A slatted cabinet shutter stands in this guide and slides along the front, round the left corner, along the side and round into a short tail at the back; 300 are needed a year, for a ward where it is in sight and wiped daily. From the cabinet's outer left and front faces, the hinge line lies 12 mm back along the front, starting 527.7 across, then 37 in from the side, then 440 back, ending 175 across, and slats of 48.5 pitch whose joints fold at most 40 degrees must pass the corners. A bought liner, 1 thick with a groove 12 wide and 20 deep, must stay in place; an M4 stop screw stands at 145.3 across, 440 back; two feet 220 long are welded to the inner flank, centred 330 across and 226 back; and the 7 kg shutter hits the stop at 0.3 m/s, while 42 mm of height is available.

One constant section along a bent path calls for an extrusion: 6063, bent round both corners and anodised for its visible face. The section is 17 mm wide and 40 high, with 1.5 mm walls and a 3 mm web. Two lips, 0.8 mm deep, hold the liner down, so it snaps in without glue. Below the web is an open space 16 mm deep, where the stop's clinch nut sits out of the shutter's way.

Each corner is three arcs of 140, 70 and 140 mm radius and takes 98 mm each way. The large arcs start the turn gently, and 232 mm of straight side run remains for the 220 mm foot. On the tight arc the outer wall stretches 8.5/70 = 12%, so the bar should be bent soft and aged to T6 afterwards.

The model, in build123d:

```python
"""Bottom track."""

import math
from build123d import *

CLINCH_M4 = 5.4
PITCH, SLATS, TRAVEL = 48.5, 11, 385  # until the leading rail enters the corner
CORNER = [(140, 20), (70, 50), (140, 20)]
TRACK_FRONT, TRACK_SIDE = 12, 37
TRACK_BACK, TRACK_TAIL = 440, 40
TRACK_HEIGHT, TRACK_WALL = 40, 1.5
GROOVE, GROOVE_DEPTH, TRACK_WEB, LINER = 12, 20, 3, 1  # inside the liner: the 12 mm tambour track
TRACK_LIP = (0.8, 1.5)  # keeps the liner in
CURL = 10.8
MOUTH = (150, 227)
END_NOSE = (4.6, 7.5)
END_TURN = sum(MOUTH) / 2
GLIDE_PITCH = 10
POST_X = 528
BUFFER = 3
STOP_SLEEVE = (12, 18.5)
STOP_LEAD = 0.8  # the pushed curtain takes the outside of the corners, and arrives so much short
FIRST_PIN = POST_X - BUFFER - CURL / 2 - GLIDE_PITCH
TRACK_END = POST_X - 0.3
Z = Vector(0, 0, 1)
CUT = Mode.SUBTRACT


def outline(points, radius=0):
    with BuildSketch() as sketch:
        Polygon(*points, align=None)
        if radius:
            fillet(sketch.vertices(), radius)
    return sketch.sketch


def rounds(points, d):
    with BuildSketch() as sketch:
        with Locations(*points):
            Circle(d / 2)
    return sketch.sketch


def along(axis, sketch, start, end, mode=Mode.ADD):
    """Extrudes a sketch of (y, z) along X, of (x, z) along Y, or of (x, y) along Z."""
    plane = Plane.YZ if axis.X else Plane.XZ if axis.Y else Plane.XY
    extrude(Location(axis * start) * (plane * sketch), abs(end - start), dir=axis * math.copysign(1, end - start), mode=mode)


def holes(axis, points, d, start, end):
    along(axis, rounds(points, d), start, end, CUT)


def symmetric(half):
    return [*half, *((-u, v) for u, v in half[::-1])]


def polar(radius, degrees):
    return radius * math.cos(math.radians(degrees)), radius * math.sin(math.radians(degrees))


def corner_span():
    span, angle = 0, 0
    for radius, turn in CORNER:
        span += polar(radius, angle + turn)[1] - polar(radius, angle)[1]
        angle += turn
    return span


ARCS = [(radius * math.radians(turn), radius) for radius, turn in CORNER]
WAY = [(TRACK_END - TRACK_SIDE - corner_span(), 0), *ARCS, (TRACK_BACK - TRACK_FRONT - 2 * corner_span(), 0), *ARCS, (TRACK_TAIL, 0)]  # length, radius


def on_track(distance):
    """The point of the hinge line at that distance from the post."""
    x, y, heading = TRACK_END, TRACK_FRONT, 0
    for length, radius in WAY:
        run = min(length, distance)
        if radius:
            x -= radius * (math.sin(heading + run / radius) - math.sin(heading))
            y += radius * (math.cos(heading) - math.cos(heading + run / radius))
            heading += run / radius
        else:
            x, y = x - run * math.cos(heading), y + run * math.sin(heading)
        distance -= run
    return x, y


def step_on(distance, chord):
    """The distance along the track that lies one chord further."""
    low, high = distance + chord, distance + 1.1 * chord
    for _ in range(40):
        middle = (low + high) / 2
        low, high = (middle, high) if math.dist(on_track(middle), on_track(distance)) < chord else (low, middle)
    return low


def hinge_distances(opened):
    distances = [TRACK_END - FIRST_PIN + opened]
    for _ in range(SLATS):
        distances.append(step_on(distances[-1], PITCH))
    return distances


def end_stop():
    """Where the stop's sleeve touches the end rail of the open curtain."""
    (before, last), (width, reach) = (Vector(*on_track(s)) for s in hinge_distances(TRAVEL)[-2:]), END_NOSE
    nose = last + (before - last).normalized().rotate(Axis.Z, END_TURN) * (reach - width / 2)
    return nose.X + math.sqrt(((STOP_SLEEVE[0] + width) / 2) ** 2 - (nose.Y - TRACK_BACK) ** 2) - STOP_LEAD, TRACK_BACK


GROOVE_FLOOR = TRACK_HEIGHT - GROOVE_DEPTH
SEAT_HALF, SEAT_FLOOR = GROOVE / 2 + LINER, GROOVE_FLOOR - LINER
TRACK_HALF = SEAT_HALF + TRACK_WALL
END_STOP = end_stop()
LIP_HALF, LINER_TOP = SEAT_HALF - TRACK_LIP[0], TRACK_HEIGHT - TRACK_LIP[1]
TRACK_SECTION = symmetric([(SEAT_HALF, SEAT_FLOOR - TRACK_WEB), (SEAT_HALF, 0), (TRACK_HALF, 0), (TRACK_HALF, TRACK_HEIGHT),
                           (LIP_HALF, TRACK_HEIGHT), (LIP_HALF, LINER_TOP), (SEAT_HALF, LINER_TOP), (SEAT_HALF, SEAT_FLOOR)])
section = TRACK_SECTION
stop_hole = CLINCH_M4
top = False

with BuildPart() as part:
    with BuildLine() as line:
        start = 0
        for length, radius in WAY:
            a, b, c = (on_track(start + f * length) for f in (0, 0.5, 1))
            ThreePointArc(a, b, c) if radius else Line(a, c)
            start += length
    sweep(Plane.YZ.offset(TRACK_END) * outline([(TRACK_FRONT + a, h) for a, h in section]), line.wire())
    holes(Z, [END_STOP], stop_hole, SEAT_FLOOR - TRACK_WEB, GROOVE_FLOOR)
    if top:
        mirror(about=Plane.XY, mode=Mode.REPLACE)

result = part.part
```
